Six water-cooled copper electrodes, 40 mm thick, pass through the steel wall of a reactor, each in a port with a 49 mm bore, and a pair of bushes must centre each one and insulate it at 50 V; that is 72 bushes a year. The bore is 35 mm long between its two end faces: on the inner face, in a recess of 70 mm, bears the electrode's 56 mm collar, and on the outer face its 58 mm nut, each through a bush, while a rubber seal ring of 6 mm cord lies midway and needs 9 mm of the bore's length. The gas inside carries HCl and reaches 1.47 bar, which drives the electrode outward with 277 N.

The bush must insulate, resist HCl and be soft enough to seat on both faces. PTFE does all three, and beside a water-cooled electrode its creep stays small. At 72 a year it is turned from tube.

One flanged shape serves both ends. The flange is 5 mm thick and 64 across, so it stands 4 mm beyond the collar and 3 beyond the nut, and keeps live metal off the port's face. It also clears the 70 mm recess by 3 mm all round.

The spigot is 13 mm long: two of them leave 35 - 26 = 9 mm for the seal ring, and their ends form the walls of its groove. With 48.9 mm outside and a bore of 40.1, the bush slides in by hand but leaves the rubber hardly a gap to creep into.

Pressure loads the inner flange with 277 N over about 420 mm², or 0.7 MPa.

CAD program (build123d, mm):

```python
"""Electrode bush."""

from build123d import *

ELECTRODE_D = 40
GLAND_D = 49
BUSH_T = 5
BUSH_D = 64
BUSH_SPIGOT = 13
LOW = (Align.CENTER, Align.CENTER, Align.MIN)


def stepped(*steps, bores=(), chamfers=()):
    """A turned piece: steps and bores are (diameter, from z, to z), chamfers (diameter, z, size)."""
    with BuildPart() as piece:
        for rounds, mode in ((steps, Mode.ADD), (bores, Mode.SUBTRACT)):
            for d, z0, z1 in rounds:
                with Locations((0, 0, z0)):
                    Cylinder(d / 2, z1 - z0, align=LOW, mode=mode)
        for d, z, size in chamfers:
            chamfer(piece.edges().filter_by(GeomType.CIRCLE).sort_by(lambda rim: rim.distance_to((d / 2, 0, z)))[0], size)
    return piece.part


spigot = GLAND_D - 0.1

result = stepped((BUSH_D, 0, BUSH_T), (spigot, -BUSH_SPIGOT, 0), bores=[(ELECTRODE_D + 0.1, -BUSH_SPIGOT, BUSH_T)], chamfers=[(spigot, -BUSH_SPIGOT, 0.5)])
```
